The outer side of the right hip drive on a child's walking exoskeleton needs a cover; distances run outboard from the middle of a fixed 12 mm plate, angles forward from straight down. It goes over a round circuit board of 136 mm at 26 mm and a motor with its sensor that reaches about 48 mm, and must stay within 70 mm to pass the frame. The plate has 6.1 mm holes at radius 76 mm, at 150, 190 and 295°, for M3 screws that come through an inner cover, and an arm that runs backward, from 24 mm below the axis to 39 mm above it. The inner cover meets this one 6.3 mm inboard of the plate's middle. A thigh link 32 mm thick swings from 30° back to 110° forward. A cable socket with an M14 thread and a 17 mm nut faces backward, 70 mm above the axis and 16 mm out, and a coloured trim goes on the outer face. Sixty a year.

The cover is a drum of 170 mm, which leaves room round the 136 mm board, and its face ends at 56 mm. The wall is 2.5 mm, and thicker in places under and round the trim. Printed PA12 suits 60 a year, since a mould would need slides for the socket and the link's slot.

Three 10 mm posts stand on the plate, each with a 4 mm hole for a pressed-in M3 thread, so these screws come from the inner side and don't show outside.

The cable socket sits in a 24 mm boss with a 4 mm wall. Behind the wall a hexagonal pocket keeps the nut from turning while the socket is screwed in.

The rim is cut away for the plate's arm and for the 32 mm link: out to 17 mm from the plate's middle all along the swing, which leaves 1 mm over the link's outer face. Out to 25 mm, it would leave a gap of 9 mm there, which narrows to 1 mm at the front and can trap a finger. The inner cover's designer is asked to keep that cover's side of the slot to 17 mm too. The slot stays open and can pinch at its ends, where only about 1 mm is left beside the link at full swing. So the controller's designer is asked to keep the link between 12° back and 92° forward, which leaves 25 mm at the ends. This gives up the last 18° of the powered swing each way, but walking takes the link only about 10° back and sitting about 90° forward, so both still fit. Moved by hand beyond that, the link can still pinch.

A shallow recess takes the trim. Its floor is 2.5 mm thick, from 50.5 to 53 mm, which clears the motor's sensor at 48 mm. The hollow round it rises to 53.5 mm, and under the recess it would break through in a curved opening about 7 mm wide and 70 mm long over the electronics. The floor runs on 2.5 mm past the recess's edge and joins the face there; ended at the edge, it would leave a slit 0.5 mm high. A nose juts forward above the axis; beyond the drum it is solid.

CAD program (CadQuery, mm):

```python
"""Right hip shell."""

import math
import cadquery as cq

HIP_RANGE = (-30, 110)
LINK_T = 12
DRUM_R, DRUM_OUT, DRUM_WALL, TRIM_Z, EAR_R = 85, 56, 2.5, 53, 76
HIP_EARS = (150, 190, 295)
HIP_SEAM = -6.3
NOSE_SEAM = 78
HIP_PLUG = (-66, 70, 16)
TEARDROP = [(42, 86, 25), (95, 66, 24), (87, 22, 40), (-8, -38, 22), (-42, -4, 22)]
TEARDROP_SCREW = (69, 60)
SOCKET_D = 14
SOCKET_WALL = 4
SOCKET_NUT = 17
SOCKET_HALF_T = 16


def outline(work, points):
    """A closed wire on a workplane, through corners (u, v) or (u, v, radius)."""
    ends = []
    for k, (u, v, *r) in enumerate(points):
        p = cq.Vector(u, v)
        if not r:
            ends.append((p, None, p))
            continue
        a = (cq.Vector(*points[k - 1][:2]) - p).normalized()
        b = (cq.Vector(*points[(k + 1) % len(points)][:2]) - p).normalized()
        half = a.getAngle(b) / 2
        reach = r[0] / math.tan(half)
        mid = p + (a + b).normalized() * (r[0] / math.sin(half) - r[0])
        ends.append((p + a * reach, mid, p + b * reach))
    last = ends[-1][2]
    work = work.moveTo(last.x, last.y)
    for start, mid, end in ends:
        if (start - last).Length > 1e-6:
            work = work.lineTo(start.x, start.y)
        if mid is not None:
            work = work.threePointArc((mid.x, mid.y), (end.x, end.y))
        last = end
    return work.close()


def level(z):
    return cq.Workplane("XY", origin=(0, 0, z))


def block(x0, x1, y0, y1, z0, z1):
    return cq.Workplane("XY").box(x1 - x0, y1 - y0, z1 - z0, centered=False).translate((x0, y0, z0))


def swung(r, degrees):
    """A point of a joint, so many degrees forward from straight down."""
    a = math.radians(degrees - 90)
    return r * math.cos(a), r * math.sin(a)


HIP_ARM = [(0, -24), (0, 39), (-158, 39, 10), (-158, -24, 10)]
DRUM = [(0, HIP_SEAM), (DRUM_R, HIP_SEAM), (DRUM_R, 35, 36), (70, DRUM_OUT, 10), (60, DRUM_OUT, 6), (47, 46), (43, 46), (40, TRIM_Z, 2), (0, TRIM_Z)]
DRUM_ROOM = [(0, HIP_SEAM - 1), (DRUM_R - DRUM_WALL, HIP_SEAM - 1), (DRUM_R - DRUM_WALL, 34, 33.5), (68.7, DRUM_OUT - DRUM_WALL, 7.5), (61, DRUM_OUT - DRUM_WALL), (48, 43.5), (41, 43.5), (38, TRIM_Z - DRUM_WALL), (0, TRIM_Z - DRUM_WALL)]
NOSE = [(0, 50), (0, DRUM_R - 0.5), (84, DRUM_R - 0.5, 40), (103, 44, 25), (99, 18, 11), (60, 18)]


def turned(profile):
    return outline(cq.Workplane("XZ"), profile).revolve(360, (0, 0, 0), (0, 1, 0))


def hip_nose(inset):
    points = [(x, y - inset * (y > 50), *r) for x, y, *r in NOSE]
    return (
        outline(level(HIP_SEAM), points)
        .extrude(44 - inset - HIP_SEAM)
        .edges()
        .filter(lambda e: e.Center().z > 43 and e.Center().x > 1 and e.Center().y > 19)
        .fillet(10)
    )


def plug(depth):
    """A workplane across the plug, so deep from its mouth, with x upward."""
    x, y, z = HIP_PLUG
    return cq.Workplane(cq.Plane(origin=(x + depth, y, z), xDir=(0, 0, 1), normal=(1, 0, 0)))


# the skin: nose with its seam, drum, recess for the trim, and plug
seam = block(NOSE_SEAM, NOSE_SEAM + 1.2, 0, 100, HIP_SEAM, 50)
skin = (
    hip_nose(0)
    .cut(seam.cut(hip_nose(0.7)))
    .union(turned(DRUM))
    .union(outline(level(30), TEARDROP).extrude(TRIM_Z - 30))
    .cut(outline(level(TRIM_Z), TEARDROP).extrude(10))
    .union(plug(0).circle(12).extrude(45))
)

# the hollow stops under the trim's recess, and a wall's thickness past its edge, where the floor joins the face
trim_floor = outline(level(TRIM_Z - DRUM_WALL), TEARDROP).offset2D(DRUM_WALL).extrude(10)
shell = skin.cut(turned(DRUM_ROOM).cut(trim_floor))

# posts for the shell's screws
ears = [swung(EAR_R, a) for a in HIP_EARS]
posts = level(LINK_T / 2).pushPoints(ears).circle(5).extrude(50).intersect(skin)
shell = shell.union(posts).cut(level(LINK_T / 2).pushPoints(ears).circle(2).extrude(9))

# the slot in which the link swings
start, end = HIP_RANGE
shell = shell.cut(
    cq.Workplane("XY")
    .lineTo(*swung(130, start))
    .threePointArc(swung(130, (start + end) / 2), swung(130, end))
    .close()
    .extrude(SOCKET_HALF_T + 1, both=True)
)
for a in HIP_RANGE:
    slot = block(-35, 35, -130, -40, -SOCKET_HALF_T - 1, SOCKET_HALF_T + 1)
    shell = shell.cut(slot.rotate((0, 0, 0), (0, 0, 1), a))
shell = shell.cut(block(-100, -70, HIP_ARM[0][1] - 4, HIP_ARM[1][1] + 4, HIP_SEAM - 1, -HIP_SEAM))

# the hole for a joint's socket, and behind it the pocket that holds its nut
shell = shell.cut(plug(0).circle((SOCKET_D + 0.3) / 2).extrude(42))
nut_corners = (SOCKET_NUT + 0.5) / math.cos(math.radians(30))
shell = shell.cut(plug(SOCKET_WALL).polygon(6, nut_corners).extrude(42 - SOCKET_WALL))

result = shell.cut(level(TRIM_Z).center(*TEARDROP_SCREW).circle(2.3 / 2).extrude(-10))
```
